Design the collar that catches water round a chilled tube block and carries its lid, riding with the cold plate on a 3 mm circle at 1,800 rpm and 4 to 95 °C; 1,500 a year, wiped with ethanol. In mm from the middle of the plate's top, a 3.5 thick foam seal open over 132×76 needs 1 of squeeze, M3 threads sit at (±61.5, ±32) and the drain at (−63.5, 23), the block's foot is 111×74 with 131×40 flanges centred at y −3, its 134×80 sleeve ends 6 up, and a fixed kerb centred on the orbit, 146×90 inside and 149.4×93.4 outside, ends 12 up. The 80 g lid, 2 thick, has a 160×102 rim 22.5 up, 4 wide knuckles at x ±64 on an axis at y 55, 25.5 up, and front slots at x ±39, 24.5 up; it must stay open at 105°.

One injection moulding in PC V0, still stiff at 95 °C, seals, drains, hinges and latches. The well's 2.5 mm floor is held by shoulder screws 5 mm high, which always press the seal to 2.5 mm. The floor's window follows the block's foot with 0.5 mm to spare along its sides, so a reversed block, its flanges 6 mm off, cannot drop in. The window's outer corners have radii of only 0.5 mm, which leave 0.5 mm at the foot's square corners as well; radii of 1.5 mm would leave 1.5 − 1.0 × √2 = 0.09 mm there, less than a moulding this size holds, and the right way round could jam too. The well clears the kerb by 2.7 − 1.5 = 1.2 mm at the closest point. The skirt hangs 0.5 mm below the kerb's top, so water off the lid lands outside. Each catch starts 8 mm down in a pocket, long enough to bend 0.74 mm at 1.5 × 1.3 × 0.74 / 10.7² = 1.3% strain. Slots under the barbs let the mould's core shape them, and drain the pockets outside the kerb. Tails on the hinge forks, 13.6 mm behind the pivot, stop the lid at 105°.

CAD program (CadQuery, mm):

```python
"""Plinth. Its origin is the middle of the lid's rim, 22.5 above the plate's top."""

from math import cos, radians, sin, tan
import cadquery as cq

TOP = 149


def pairs(*places):
    """Each place and its mirror image."""
    return [(side * x, *rest) for x, *rest in places for side in (-1, 1)]


BLOCK_TOP = 160.5
BLOCK_H = 34
COLUMNS = 6
ROWS = 4
PITCH = 18.5
BLOCK = COLUMNS * PITCH, ROWS * PITCH
FLANGE, FLANGE_Y, FLANGE_R = (131, 40, 6), -3, 5.5  # off the middle, so that the block seats one way round only
LID = (160, 102)
THIN = 2
PLINTH_H, TAB_T, DRAFT = 11, 2.5, 4
PLINTH_WELL, PLINTH_HOLES, SHOULDER_L = (137, 81), pairs((61.5, -32), (61.5, 32)), 5
CATCH_X = 39
CATCH_W = 10
CATCH_Y = THIN + 0.4 - LID[1] / 2
CATCH_T = 1.3
CATCH_TOP = 5.6
POCKET, POCKET_T, OUTLET = (12.4, 6.3, 8), 1.5, (12.8, 1.5)  # each catch stands in a closed pocket that drains down the skirt, outside the kerb
POCKETS, OUTLETS = pairs((CATCH_X, CATCH_Y + 3)), pairs((CATCH_X, CATCH_Y - 0.55))
BARB, BARB_Z, RAMP = 1, 2.6, 1.8  # the shut lid keeps the catches bent 0.4, and their ramps draw it down
LOCATOR, LOCATOR_Y = (1.7, 12, 2), -36  # centres the lid's sides
HINGE_X = 64
PIVOT = (55, 3)
KNUCKLE_W = 4
CHEEK_W = 3
PIN_D = 3
LID_OPEN, STOP_ARM = 105, 13  # the open lid lies on the tails of the hinge forks
SEAL_FITTED = SHOULDER_L - TAB_T
DRAIN = (-63.5, 23)
PLATE_TOP = BLOCK_TOP - BLOCK_H


def prism(size, radius, z, height, taper=0, at=((0, 0),)):
    """A rounded rectangle extruded from z at each place; with taper it narrows on its way."""
    outline = cq.Sketch().rect(*size[:2]).vertices().fillet(radius)
    one = cq.Workplane("XY").placeSketch(outline).extrude(abs(height), taper=taper)
    if height < 0:
        one = one.rotate((0, 0, 0), (1, 0, 0), 180)
    return one.newObject([one.val().moved(cq.Location((x, y, z))) for x, y in at])


def grown(size, by):
    return size[0] + 2 * by, size[1] + 2 * by


def hinge_cheek():
    """One side of a hinge fork. Its tail ends in the plane of the open lid's rear wall."""
    y, z = PIVOT
    wall = (y - LID[1] / 2) * cos(radians(DRAFT)) + z * sin(radians(DRAFT))
    c, s = cos(radians(DRAFT - LID_OPEN)), sin(radians(DRAFT - LID_OPEN))
    tail = y - wall * c - STOP_ARM * s, z - wall * s + STOP_ARM * c
    heel = tail[0] + 3 * s, tail[1] - 3 * c
    profile = (
        cq.Workplane("YZ")
        .polyline([(y - 4.5, -PLINTH_H), (tail[0] + 0.5, -PLINTH_H), tail, heel, (y + 1, z + 3.4), (y - 1.5, z + 3.4), (y - 3.3, z + 1.5),
                   (y - 3.5, -0.5), (y - 4.5, -0.5)])
        .close()
        .extrude(CHEEK_W, both=True)
    )
    return prism((CHEEK_W + 0.2, 4 * STOP_ARM), 0.5, -PLINTH_H, 2 * PLINTH_H, 0.6, [(0, y)]).intersect(profile)


def footprint(play):
    """The block's underside with its two flanges, so much larger all round, as thick as the tabs."""
    x, y, tip, half = (length / 2 + play for length in (*BLOCK, *FLANGE[:2]))
    front, rear, inner, outer = FLANGE_Y - half, FLANGE_Y + half, FLANGE_R - play, play  # the foot's outer corners are square
    block = prism((2 * x, 2 * y), outer, 0, TAB_T)
    flanges = prism((2 * tip, 2 * half), outer, 0, TAB_T, at=[(0, FLANGE_Y)])
    corners = cq.selectors.BoxSelector((-x - 1, front - 1, 0), (x + 1, rear + 1, TAB_T))
    return block.union(flanges).edges("|Z").edges(corners).fillet(inner)


drilled = True

skirt, floor = grown(LID, PLINTH_H * tan(radians(DRAFT))), PLATE_TOP + SEAL_FITTED - TOP
cheek, fork, window = hinge_cheek(), (KNUCKLE_W + CHEEK_W) / 2 + 0.2, footprint(0.5)
face, root, side = CATCH_Y, -POCKET[2], LID[0] / 2 - THIN - 0.07

plinth = (
    prism(skirt, 4.5, -PLINTH_H, PLINTH_H, DRAFT)
    .cut(prism(grown(skirt, -THIN), 2.5, -PLINTH_H, PLINTH_H - THIN, DRAFT))
    .union(prism(grown(PLINTH_WELL, THIN), 4, -1, floor + 1, 1))
    .cut(prism(PLINTH_WELL, 2, 0, floor + TAB_T, 1))
    .cut(window.translate((0, 0, floor)))
)
screws = cq.Workplane("XY", origin=(0, 0, floor)).pushPoints([*PLINTH_HOLES, DRAIN]).circle(4.6 / 2).extrude(TAB_T)
plinth = plinth.cut(screws)

for x, y in pairs((HINGE_X - fork, 0), (HINGE_X + fork, 0)):
    plinth = plinth.union(cheek.translate((x, y, 0)))

plinth = (
    plinth.union(prism(grown(POCKET, POCKET_T), 0.8, 0, root - POCKET_T, 1, POCKETS))
    .cut(prism(POCKET, 0.3, 0, root, 0.6, POCKETS))
    .cut(prism(OUTLET, 0.3, -PLINTH_H, PLINTH_H, 0.6, OUTLETS))
)

# spring catches, ramped both ways
catch = (
    cq.Workplane("YZ")
    .polyline([(face + 0.2, root), (face + 0.2 + CATCH_T, root), (face + 1.25, 0), (face + 1.1, CATCH_TOP), (face + 0.2, CATCH_TOP), (face - BARB, BARB_Z + 0.2),
               (face - BARB, BARB_Z), (face, BARB_Z - RAMP)])
    .close()
    .extrude(CATCH_W / 2, both=True)
)
for x in (-CATCH_X, CATCH_X):
    plinth = plinth.union(catch.translate((x, 0, 0)))

locator = (
    cq.Workplane("XZ", origin=(0, LOCATOR_Y, 0))
    .polyline([(side - LOCATOR[0], 0), (side, 0), (side - 0.32, LOCATOR[2]), (side - LOCATOR[0] + 0.05, LOCATOR[2])])
    .close()
    .extrude(LOCATOR[1] / 2, both=True)
)
plinth = plinth.union(locator).union(locator.mirror("YZ"))

if drilled:
    plinth = plinth.cut(cq.Workplane("YZ").center(*PIVOT).circle(PIN_D / 2).extrude(LID[0] / 2, both=True))

result = plinth
```
